Brake linings shed dust right beside a servo motor's rear bearing. The bearing has rubber seals, but we want most of the dust stopped before it gets there.

The shaft steps from 35 down to a 25.01 bearing seat. Taking that shoulder as zero, the bearing's inner ring starts at 1.8. What your part leaves of this space is filled by a stocked shim ring, 25 × 35. The bearing sits in a fixed steel liner with a bore of 52.0, whose mouth lies at -1.2 with a 1 mm chamfer.

The part turns with the shaft at up to 1,200 r/min and must touch neither the liner nor the bearing's outer ring. The liner is slid over it, unseen, at assembly. 4,000 a year.

A plain disc that turns in the liner's mouth leaves dust only a narrow ring to pass, and has nothing that rubs or wears. It is laser-cut from galvanised sheet, which needs no tool and no further coating.

The outside is 51, for a gap of 0.5 all round. The hole is 25.4, so the disc drops over the bearing seat. If it sits fully to one side it moves by 0.2, and 0.3 of the gap is still left.

At 0.8 thick it lies from 0 to 0.8, just behind the liner's chamfer, where the bore is narrowest. A 1 mm shim fills the rest of the space. It presses on the inner ring only and holds the disc 1 mm away from the outer ring. The bearing, pressed on behind, clamps both to the shoulder.

The model, in CadQuery:

```python
"""Dust shield."""

import cadquery as cq

SHIELD_D = 51
SHIELD_HOLE_D = 25.4
SHIELD_T = 0.8

result = (
    cq.Workplane("XY")
    .circle(SHIELD_D / 2)
    .circle(SHIELD_HOLE_D / 2)
    .extrude(SHIELD_T)
)
```
